This part carries 2 kg of electronics inside a dry robot base, survives 3 g and helps to cool a fanless 15 W computer; 1,000 a year. From the base's centre, y rearward, in mm, it rests on M5-tapped posts at (±50, −134) and (±98, 217), and takes M4 screws at (±70, −60±30), (−78±40, 82±56), (2, −1) and (2, 121), plus circuit boards 10 above the posts' tops on M3 screws at (82±50, 108±95), (82±50, 108) and (−82±43, 179±25). Plugs 23 across pass at (±105, −25) and (0, 150), front cables rise at y = −131 within 25 of the middle, a drain hose 22 thick comes down at (22, −142), walls at 45° run from (±40, −166) to (±176, −30), and it is lowered through an opening 318 wide that ends at y = 240.

A 2 mm sheet of 5052 aluminium spreads the computer's heat better than steel and needs no coating indoors. It is 290 mm wide, so it passes the opening with 14 mm on each side. Its front corners are cut at 45° and stay more than 4 mm clear of the walls, and a notch 76 mm wide lets the front cables rise and the drain hose pass, with 5 mm beside the hose.

The posts stand 351 mm apart lengthwise. At 3 g the load, with the tray's own 0.55 kg, is 75 N, under which a flat sheet would sag about 3 mm between them. Flanges 16 mm high along both sides cut that to about 0.4 mm. They stop where the tray narrows, and most of the remaining sag comes from there. Across the tray they don't help: between them, 286 mm apart, the bare sheet dips up to about 1.4 mm more, less where a unit's housing stiffens it. The stress from that dip is only about 12 MPa, so the sheet springs back.

Self-clinching M4 nuts and 10 mm M3 standoffs are pressed in, so every unit is screwed down from above. The three 32 mm cable holes leave room for grommets with a 26 mm bore.

CAD program (build123d, mm):

```python
"""Electronics tray."""

from build123d import *

CUT = Mode.SUBTRACT


def pair(x, y):
    return [(-x, y), (x, y)]


def corners(dx, dy, x=0, y=0):
    return [(x + i * dx, y + j * dy) for j in (-1, 1) for i in (-1, 1)]


SHEET = 2
CLEAR = {3: 3.4, 4: 4.5, 5: 5.5, 6: 6.6}
CLINCH = {4: (5.4, 7.9), 5: (6.4, 8.7)}  # self-clinching nuts: shank, body
STANDOFF = {3: 4.2, 4: 7.1}  # self-clinching standoffs: shank
POSTS = pair(50, -134) + pair(98, 217)
TRAY_X = 145
TRAY_Y = (-143, 226)
TRAY_GROMMETS = pair(105, -25)
LOOM_GROMMET = (0, 150)
GROMMET_HOLE = 32
DRIVER_AT = (0, -60)
DRIVER_SCREWS = corners(70, 30)
COMPUTER_AT = (-78, 82)
COMPUTER_SCREWS = corners(40, 56)
CONVERTER_AT = (2, 60)
CONVERTER_SCREWS = [(0, -61), (0, 61)]
POWER_BOARD_AT = (82, 108)
POWER_BOARD = (110, 200)
MOTION_BOARD_AT, MOTION_BOARD = (-82, 179), (96, 60)
BOARD_INSET = 5
BOARD_SPAN = 150


def level(z):
    return Plane.XY.offset(z)


def across(y):
    """Sketches in x and z; extrudes toward the front."""
    return Plane.XZ.offset(-y)


def circles(plane, d, spots=((0, 0),), bore=0):
    with BuildSketch(plane) as sketch:
        with Locations(*spots):
            Circle(d / 2)
            if bore:
                Circle(bore / 2, mode=CUT)
    return sketch.sketch


def outline(plane, points):
    """A polygon; a third number rounds that corner."""
    flat = [p[:2] for p in points]
    if sum(a[0] * b[1] - a[1] * b[0] for a, b in zip(flat, flat[1:] + flat[:1])) < 0:
        flat.reverse()
    with BuildSketch(plane) as sketch:
        Polygon(*flat, align=None)
        for u, v, radius in (p for p in points if len(p) > 2):
            fillet(sketch.vertices().sort_by_distance((u, v, 0))[0], radius)
    return sketch.sketch


def mirrored(points):
    """The right half of an outline, followed by its left half."""
    return points + [(-p[0], *p[1:]) for p in reversed(points)]


def bent(plane, path, t, radius=None):
    """The section of a strip t thick that lies left of the path; inside radius t unless given."""
    radius, path = radius or t, [Vector(p) for p in path]
    ways = [(b - a).normalized() for a, b in zip(path, path[1:])]
    near, far = [], []
    for p, a, b in zip(path, ways[:1] + ways, ways + ways[-1:]):
        q, turn = p + Vector(-a.Y - b.Y, a.X + b.X) * (t / (1 + a.dot(b))), a.cross(b).Z
        near.append((p.X, p.Y, radius + t * (turn > 0)) if a is not b else (p.X, p.Y))
        far.append((q.X, q.Y, radius + t * (turn < 0)) if a is not b else (q.X, q.Y))
    return outline(plane, near + far[::-1])


def board_holes(size, x=0, y=0):
    """One in each corner, and a middle pair on a long board."""
    u, v = (side / 2 - BOARD_INSET for side in size)
    return corners(u, v, x, y) + [(x - u, y), (x + u, y)] * (2 * v > BOARD_SPAN)


UNIT_SCREWS = [(x + u, y + v) for (x, y), spots in ((DRIVER_AT, DRIVER_SCREWS), (COMPUTER_AT, COMPUTER_SCREWS), (CONVERTER_AT, CONVERTER_SCREWS)) for u, v in spots]
BOARD_SCREWS = board_holes(POWER_BOARD, *POWER_BOARD_AT) + board_holes(MOTION_BOARD, *MOTION_BOARD_AT)

x, (y0, y1) = TRAY_X - 2 * SHEET, TRAY_Y
shoulder = y0 + x - 57
with BuildPart() as tray:
    extrude(outline(level(0), mirrored([(38, y0 + 26, 5), (38, y0, 3), (57, y0), (x, shoulder), (x, y1)])), SHEET)
    extrude(bent(across(y1), [(-TRAY_X, 16), (-TRAY_X, 0), (TRAY_X, 0), (TRAY_X, 16)], SHEET), y1 - shoulder - 8)
    extrude(circles(level(0), CLEAR[5], POSTS), SHEET, mode=CUT)
    extrude(circles(level(0), CLINCH[4][0], UNIT_SCREWS), SHEET, mode=CUT)
    extrude(circles(level(0), STANDOFF[3], BOARD_SCREWS), SHEET, mode=CUT)
    extrude(circles(level(0), GROMMET_HOLE, [*TRAY_GROMMETS, LOOM_GROMMET]), SHEET, mode=CUT)

result = tray.part
```
